The connector bay at each end of a cargo drone needs a removable top. Mechanics open it to unplug an arm. Sizes are from the aircraft's centre; the bay's top edge is level.

- Cover from the battery lid's edge at x = 335 to the end frame's front at x = 515, and out to the side walls at y = ±195.
- M4 threads await it at x = 346, y = 0 and ±120; at x = 373, y = ±183; and at x = 503, y = ±20, ±90 and ±150.
- Parking plates for the folded arms lie on the same level. They reach 11 mm round the hinge pins at x = 511, y = ±203.
- Carry a satellite receiver, 64 mm across and 45 g, at x = 420, y = 0. It has M3 threads at y = ±15, and its cable leaves downward from the middle.
- Shed rain and bear a hand's pressure. 240 a year.

Support on all four sides means that this cover needs no flanges of its own. It is a flat piece of 5052 sheet, 1.2 mm thick, laser-cut and anodised, 178 mm long and 390 mm wide.

It starts at x = 337, which leaves 2 mm to the battery lid. A square front corner would run into the parking plate round the hinge pin, so each is cut back by 30 mm along and 25 mm across. That leaves about 11 mm to the plate. The corners are rounded to 3 mm for the hands that lift it off.

Eleven 4.5 mm holes match the threads below. The receiver sits on top with a clear view of the sky, held by two screws from beneath. Its cable goes through a 16 mm hole, wide enough for a small plug, and the receiver's body covers that hole against rain.

CAD program (CadQuery, mm):

```python
"""Deck."""

import cadquery as cq

CLEAR = {3: 3.4, 4: 4.5, 5: 5.5, 6: 6.6, 8: 9}  # ISO 273 medium
SKIN = 1.2
HALF_W = 195
NOSE_X = 515
TOP = 30
SEAM = 12
SEAM_Y = HALF_W - SEAM
CORNER_CUT = (30, 25)
FRAME_BACK = 493
TAB_L = 100
TAB_X = FRAME_BACK - TAB_L
DECK_X = 337
GNSS_X = 420
SENSOR_PITCH = 30

FRAME_ROW = [(FRAME_BACK + 10, y) for y in (-150, -90, -20, 20, 90, 150)]
BULKHEAD_NUTS = [(DECK_X + 9, y) for y in (-120, 0, 120)]
DECK_NUT_X = TAB_X - 20
DECK_SCREWS = FRAME_ROW + BULKHEAD_NUTS + [(DECK_NUT_X, SEAM_Y), (DECK_NUT_X, -SEAM_Y)]
SENSOR_SCREWS = [(GNSS_X, SENSOR_PITCH / 2), (GNSS_X, -SENSOR_PITCH / 2)]


def nose_outline(x0):
    """The plan of the skins from x0 to the nose."""
    half = [(x0, HALF_W), (NOSE_X - CORNER_CUT[0], HALF_W), (NOSE_X, HALF_W - CORNER_CUT[1])]
    return half + [(x, -y) for x, y in half[::-1]]


deck = (
    cq.Workplane("XY", origin=(0, 0, TOP))
    .polyline(nose_outline(DECK_X))
    .close()
    .extrude(SKIN)
    .edges("|Z")
    .fillet(3)
    .faces(">Z")
    .workplane(origin=(0, 0, 0))
    .pushPoints(DECK_SCREWS)
    .hole(CLEAR[4])
    .pushPoints(SENSOR_SCREWS)
    .hole(CLEAR[3])
    .pushPoints([(GNSS_X, 0)])
    .hole(16)
)

result = deck
```
